- Stands on a bath mixer and sends mixed water to spout, hose or riser.
- Datum: vertical axis, and the seat on the mixer (height 0).
- Mixer: bore 25 mm to 25 deep, then 23 mm to 37 deep; recess 3.5 deep, 30.6 across, with flats 27.1 apart front and back. Water enters from the front by a 9 mm port at -16. The spigot seals by O-rings, 22 × 2 above the port and 20 × 2 below it.
- From below, a hollow M16 × 1 screw reaches -28, pulls the body down and takes the spout's water.
- Front, height 49: three-way cartridge, 24 mm across, 18.8 long, on a 1.2 mm seal; M26 × 1 ring nut, 8 long. Side inlet; outlets on a 6.2 mm radius: spout below, hose upper right, riser upper left. Locating peg 2.8 mm, 9.5 above centre.
- Back, height 49: M16 × 1 stud, 8.5 long, O-ring 14 × 2; its flange seats 19 mm behind the axis.
- Top: G3/4 union nut, flat seal at 83.
- 10 bar, 5 to 80 °C; 20,000 a year.

Water must rise to the cartridge's side and return past itself to the spout. Drills can't make those turns, so the body is gravity die cast in brass CC754S on sand cores, then machined, polished and plated.

The column is 32 mm across. Two ducts run side by side in it, parted by a 3 mm web, with outer walls of 3 to 3.5 mm. An 11 × 10 mm window in the spigot faces the mixer's port.

The spigot steps from 24.9 to 22.9 mm, so the lower O-ring passes the port without touching it. Both rings are squeezed by 25%. At 10 bar the step lifts the body with only 75 N (75 mm² × 1 MPa).

A 30 mm collar with flats 27 mm apart sets the direction. It is 3 mm high in the 3.5 mm recess, so the column's shoulder seats first.

The cartridge's floor is machined flat for its seal. The ports are drilled in it: 8.5 mm for the spout, which needs most flow, and 7 mm for hose and riser.

The model, in FreeCAD:

```python
"""Diverter body. z counts from the mixer's axis, 22 mm below the seat; the front is -y."""

import math
import FreeCAD as App
import Part
from FreeCAD import Vector

G34_D = 26.441
M16_D, M16_CORE = 16, 15
M26_D, M26_CORE = 26, 25
RELIEF = 3
G34_RELIEF = 23.6
GLAND = 2.8
GLAND_DEPTH = 1.5
PORT_DEPTH = 10
PLAY = 0.1
LEAD = 0.5
PORT_LEAD = 0.6
PAD = 22
SPIGOT_D, SPIGOT_NOSE, SPIGOT_STEP, LEDGE = 25, 23, -3, -15  # stepped, so that the lower O-ring passes the port untouched
INDEX_D, INDEX_FLATS, INDEX_H = 30, 27, 3  # a collar with two flats keys the diverter in a recess of the mixer
COLUMN_D, COLUMN_TOP, OUTLET_TOP, DIVERTER = 32, 95.5, 105, 71
FRONT_BOSS, REAR_BOSS = (31, 31, 6), (23, 19, 2.5)  # across, long, blend
SPIGOT_END, SPIGOT_SHOULDER, WINDOW = LEDGE + 0.5, SPIGOT_STEP + 0.5, (11, 1.5, 11.5)
NOSE_RING, SPIGOT_RING = -9, 15
DUCTS = [  # radius, from y, to y, from z, to z
    (8.5, -9, -3, 1.5, 27), (12.5, -13, -3, 26, 54), (13, -14, -4.5, 53, 64),  # up from the mixer, to the cartridge's side
    (8.5, 0, 9, -4, 27), (12.5, 0, 13, 26, 54), (9, 0, 5, 53, 67.5)]  # down to the spout, from behind the cartridge's floor
OUTLET_BORE, OUTLET_FLOOR, RISER_WAY, RISER_WAY_D = 17, 87, (-4.3, 2.3, 71.5), 7  # drilled down to the riser's port
SELECTOR_D = 24
SELECTOR_FLOOR = 3
SELECTOR_THREAD, SELECTOR_LEAD, SELECTOR_PEG, SELECTOR_PEG_HOLE = 21.5, 20, (0, 9.5), (3, 2)
SELECTOR_PORTS = [(270, 8.5, 7.5), (30, 7, 11), (150, 7, 7.5)]  # to the spout, hose and riser: angle, across, deep under the floor
WAY_R = 6.2


def turned(points, on=App.Placement()):
    """Revolves points (radius, z) about the placement's z axis."""
    corners = [Vector(r, 0, z) for r, z in points]
    profile = Part.Face(Part.makePolygon(corners + corners[:1]))
    solid = profile.revolve(Vector(0, 0, 0), Vector(0, 0, 1), 360)
    solid.Placement = on
    return solid


def steps(start, *rows, on=App.Placement()):
    """Cylinders in line from z = start: each row is (diameter, z where it ends)."""
    starts = [start] + [z for _, z in rows]
    corners = [(d / 2, z) for (d, end), begin in zip(rows, starts) for z in (begin, end)]
    return turned([(0, start), *corners, (0, starts[-1])], on)


def gland(bore, z):
    """The groove of an O-ring that seals in a bore."""
    root = bore / 2 - GLAND_DEPTH
    return turned([(root, z - GLAND / 2), (root + 4, z - GLAND / 2), (root + 4, z + GLAND / 2), (root, z + GLAND / 2)])


def ring_bore(d, depth, on):
    """A counterbore with a lead-in wider than the O-ring that goes into it."""
    return turned([(0, 0), (d / 2 + PORT_LEAD, 0), (d / 2, PORT_LEAD), (d / 2, depth), (0, depth)], on)


def polar(radius, angle):
    return radius * math.cos(math.radians(angle)), radius * math.sin(math.radians(angle))


def edges_along(shape, axis):
    """The straight edges parallel to an axis."""
    return [e for e in shape.Edges if isinstance(e.Curve, Part.Line) and e.Curve.Direction.cross(axis).Length < 1e-6]


TO_FRONT = App.Rotation(Vector(1, 0, 0), 90)  # turns z to -y
SELECTOR = App.Placement(Vector(0, 0, DIVERTER), TO_FRONT)
REAR_PORT = App.Placement(Vector(0, REAR_BOSS[1], DIVERTER), TO_FRONT)


def diverter_skin():
    skin = Part.makeCylinder(COLUMN_D / 2, COLUMN_TOP - PAD, Vector(0, 0, PAD))
    for (d, length, blend), way in ((FRONT_BOSS, -1), (REAR_BOSS, 1)):
        boss = Part.makeCylinder(d / 2, length, Vector(0, 0, DIVERTER), Vector(0, way, 0))
        skin = skin.fuse(boss)
        seam = [
            e for e in skin.Edges
            if not isinstance(e.Curve, (Part.Line, Part.Circle)) and e.CenterOfMass.y * way > 1
        ]
        skin = skin.makeFillet(blend, seam)
    return skin


def diverter_ducts():
    """Cored waterways"""
    window = Part.makeBox(WINDOW[0], 20, WINDOW[2] - WINDOW[1], Vector(-WINDOW[0] / 2, -25, WINDOW[1]))
    window = window.makeFillet(3, edges_along(window, Vector(0, 1, 0)))
    ducts = []
    for radius, y0, y1, z0, z1 in DUCTS:
        band = Part.makeBox(30, y1 - y0, z1 - z0, Vector(-15, y0, z0))
        duct = Part.makeCylinder(radius, z1 - z0, Vector(0, 0, z0)).common(band)
        ducts.append(duct.makeFillet(2, edges_along(duct, Vector(0, 0, 1))))
    return window.multiFuse(ducts).removeSplitter()


def floor_holes():
    """The three ports and the peg's hole, drilled in the cartridge's flat floor: place, across, deep"""
    return [(polar(WAY_R, angle), d, depth) for angle, d, depth in SELECTOR_PORTS] + [(SELECTOR_PEG, *SELECTOR_PEG_HOLE)]


collar = Part.makeCylinder(INDEX_D / 2, INDEX_H, Vector(0, 0, PAD - INDEX_H)).common(
    Part.makeBox(40, INDEX_FLATS, INDEX_H, Vector(-20, -INDEX_FLATS / 2, PAD - INDEX_H))
)

body = diverter_skin().multiFuse([
    collar,
    steps(SPIGOT_END, (SPIGOT_NOSE - PLAY, SPIGOT_SHOULDER), (SPIGOT_D - PLAY, PAD - INDEX_H)),
    steps(COLUMN_TOP, (G34_RELIEF, COLUMN_TOP + RELIEF), (G34_D, OUTLET_TOP)),  # G3/4 for the riser nut
]).removeSplitter()

ends = [e for e in body.Edges if any(abs(e.CenterOfMass.z - z) < 1e-3 for z in (SPIGOT_END, OUTLET_TOP))]
body = body.makeChamfer(1, ends)

for tool in (
    gland(SPIGOT_NOSE, NOSE_RING),
    gland(SPIGOT_D, SPIGOT_RING),
    diverter_ducts(),
    steps(SPIGOT_END, (M16_D, SPIGOT_END + PORT_DEPTH), (M16_CORE, SPIGOT_END + PORT_DEPTH + 2)),
    steps(OUTLET_FLOOR, (OUTLET_BORE, OUTLET_TOP)),
):
    body = body.cut(tool)

# The cartridge's seat, with a lead-in at the end of its bore
body = body.cut(turned([
    (0, SELECTOR_FLOOR),
    (SELECTOR_D / 2, SELECTOR_FLOOR),
    (SELECTOR_D / 2, SELECTOR_LEAD - (LEAD - PLAY)),
    (SELECTOR_D / 2 + LEAD - PLAY, SELECTOR_LEAD),
    (M26_CORE / 2, SELECTOR_LEAD),
    (M26_CORE / 2, SELECTOR_THREAD),
    (M26_D / 2, SELECTOR_THREAD),
    (M26_D / 2, FRONT_BOSS[1]),
    (0, FRONT_BOSS[1]),
], on=SELECTOR))

for (x, z), d, depth in floor_holes():
    body = body.cut(
        Part.makeCylinder(d / 2, depth, Vector(x, -SELECTOR_FLOOR, DIVERTER + z), Vector(0, 1, 0))
    )

body = body.cut(Part.makeCylinder(RISER_WAY_D / 2, OUTLET_FLOOR - RISER_WAY[2], Vector(*RISER_WAY)))
# A tapped hole with a counterbore for the stud's O-ring
body = body.cut(ring_bore(M16_D + 1, GLAND, REAR_PORT))
body = body.cut(steps(GLAND, (M16_D, PORT_DEPTH), (M16_CORE, PORT_DEPTH + 1.5), on=REAR_PORT))

result = body.removeSplitter()
Part.show(result)
```
